- 20,000 a year, for a small vacuum cup on a take-out robot; damp air, gripped parts up to 120 °C.
- It joins a push-on rubber sleeve to a threaded vacuum port and carries air between them.
- Datum: the sleeve's top rim, on the common centre line.
- Below the datum, unstretched: bore 3.8 mm down to 2.4 mm, then a square shoulder out to 4.3 mm, with the floor at 7.8 mm and a 2 mm air hole in it. The sleeve is 6.5 mm outside and needs a flat stop at its rim.
- The rubber may stay stretched by up to a third.
- Above the datum: the port's flat seat, 9.5 mm across, at most 5 mm up. The port is M5 x 0.8, 6H, countersunk, 5 mm deep.
- Fitters add sealant and tighten with a spanner to 1.5 N m.
- The sleeve must hold under a straight 9 N pull and still peel off by hand.
- Total mass under 4 g.

Tightening governs the strength. At 1.5 N m the stud carries about 1,500 N on 9.4 mm² at the thread root; with twist that is about 195 MPa. Brass C360 yields near 300 MPa and turns fast, and at roughly 2.5 g it is light enough. Nickel plating resists the damp.

I turn it from 8 mm hexagon bar, so the spanner flats need no milling and the corners stay on the seat. A plain 4.1 mm band below the thread passes the port's 4.134 mm crests and lets the hexagon seat. The 4.5 mm stud stops short of the port's floor.

The upper barb's square back sits 2.5 mm below the rim, 0.1 mm past the sleeve's shoulder, so the shoulder drops in behind it. Crests of 5.5 mm stretch the socket by 28 per cent and seal it; their 0.2 mm lands spare the rubber. The 7.3 mm stem leaves 0.5 mm for the sleeve to shorten as it stretches. A 2 mm hole runs right through.

The model, in build123d:

```python
"""Fitting; its z = 0 is the seat, the hexagon's top face. The brief's datum, the sleeve's top rim, lies at z = -2.8."""

import math
from build123d import *

THREAD_D = 5.0  # ISO 261 M5 x 0.8, right-handed, 6g after plating
PITCH = 0.8
THREAD_ROOT_D = 4.0
THREAD_ROOT_FLAT = 0.15
THREAD_ANGLE = 60
STUD_LENGTH = 4.5
STUD_CHAMFER = 0.4
THREAD_END = 1.2  # the groove runs out into the band this far above the seat
BAND_D = 4.1
BAND_LENGTH = 1.4
SEAT_RADIUS = 0.2  # lies in the port's countersink
SEAT_CHAMFER = 0.1
HEX_AF = 8.0  # ISO 272, spanner size 8
HEX_CORNER_D = 8.7
HEX_HEIGHT = 2.8
HEX_FACE_D = 7.2
HEX_CHAMFER_ANGLE = 35
STEM_LENGTH = 7.3
BARB_BACKS = (2.5, 5.0)  # below the hexagon
BARB_D = 5.5
BARB_LAND = 0.2  # tumbled, so that the crest doesn't cut the rubber
ROOT_D = 4.5
ROOT_WIDTH = 0.8
ROOT_RADIUS = SEAT_RADIUS  # behind the lower barb, left by the same turning tool
NOSE_D = 4.0
NOSE_RADIUS = 0.2
BORE_D = 2.0  # drilled right through
BORE_CHAMFER = 0.4  # at the upper mouth; the lower one is parted off and tumbled
NOSE_Z = -HEX_HEIGHT - STEM_LENGTH
HEX_CHAMFER_HEIGHT = (HEX_CORNER_D - HEX_FACE_D) / 2 * math.tan(math.radians(HEX_CHAMFER_ANGLE))
BAND_RAMP = (THREAD_D - BAND_D) / 2
THREAD_TURNS = math.ceil((STUD_LENGTH - THREAD_END) / PITCH)


def corners(sketch, *places):
    """The vertices of a sketch at the given (radius, height) places."""
    return [sketch.vertices().sort_by_distance(place)[0] for place in places]


def circles(part, diameter):
    """The round edges of a part that have the given diameter."""
    return part.edges().filter_by(GeomType.CIRCLE).filter_by(lambda edge: math.isclose(2 * edge.radius, diameter, abs_tol=0.001))


def thread_groove():
    """One turn of the M5 groove, starting on +x at z = 0."""
    inner, outer = THREAD_ROOT_D / 2, THREAD_D / 2 + 0.02
    root = THREAD_ROOT_FLAT / 2
    mouth = root + (outer - inner) * math.tan(math.radians(THREAD_ANGLE / 2))
    with BuildPart() as groove:
        with BuildLine() as path:
            Helix(PITCH, PITCH, inner)
        with BuildSketch(Plane.XZ):
            Polygon((inner, -root), (outer, -mouth), (outer, mouth), (inner, root), align=None)
        sweep(path=path.line, is_frenet=True)
    return groove.part


upper_back, lower_back = (-HEX_HEIGHT - back for back in BARB_BACKS)
groove = thread_groove()
with BuildPart() as fitting:
    # Hexagon, its corners turned over and chamfered toward the cup
    with BuildSketch():
        RegularPolygon(HEX_AF / 2, 6, major_radius=False)
    extrude(amount=-HEX_HEIGHT)
    with BuildSketch(Plane.XZ):
        Polygon(
            (0, -HEX_HEIGHT),
            (HEX_FACE_D / 2, -HEX_HEIGHT),
            (HEX_CORNER_D / 2, HEX_CHAMFER_HEIGHT - HEX_HEIGHT),
            (HEX_CORNER_D / 2, -SEAT_CHAMFER),
            (HEX_CORNER_D / 2 - SEAT_CHAMFER, 0),
            (0, 0),
            align=None,
        )
    revolve(axis=Axis.Z, mode=Mode.INTERSECT)

    # Stud on its plain band
    with BuildSketch(Plane.XZ):
        Polygon(
            (0, 0),
            (BAND_D / 2, 0),
            (BAND_D / 2, BAND_LENGTH),
            (THREAD_D / 2, BAND_LENGTH + BAND_RAMP),
            (THREAD_D / 2, STUD_LENGTH - STUD_CHAMFER),
            (THREAD_D / 2 - STUD_CHAMFER, STUD_LENGTH),
            (0, STUD_LENGTH),
            align=None,
        )
    revolve(axis=Axis.Z)
    fillet(circles(fitting, BAND_D).sort_by(Axis.Z)[0], SEAT_RADIUS)

    # Stem with two barbs, their square backs toward the hexagon
    with BuildSketch(Plane.XZ) as stem:
        Polygon(
            (0, NOSE_Z),
            (NOSE_D / 2, NOSE_Z),
            (BARB_D / 2, lower_back - BARB_LAND),
            (BARB_D / 2, lower_back),
            (ROOT_D / 2, lower_back),
            (ROOT_D / 2, lower_back + ROOT_WIDTH),
            (BARB_D / 2, upper_back - BARB_LAND),
            (BARB_D / 2, upper_back),
            (ROOT_D / 2, upper_back),
            (ROOT_D / 2, -HEX_HEIGHT),
            (0, -HEX_HEIGHT),
            align=None,
        )
        fillet(corners(stem, (NOSE_D / 2, NOSE_Z)), NOSE_RADIUS)
        fillet(corners(stem, (ROOT_D / 2, lower_back)), ROOT_RADIUS)
    revolve(axis=Axis.Z)

    # Air passage, chamfered at the stud's end
    with Locations((0, 0, STUD_LENGTH)):
        Hole(BORE_D / 2)
    chamfer(circles(fitting, BORE_D).sort_by(Axis.Z)[-1], BORE_CHAMFER)

    # Thread
    with Locations(*[(0, 0, THREAD_END + turn * PITCH) for turn in range(THREAD_TURNS)]):
        add(groove, mode=Mode.SUBTRACT)

result = fitting.part
```
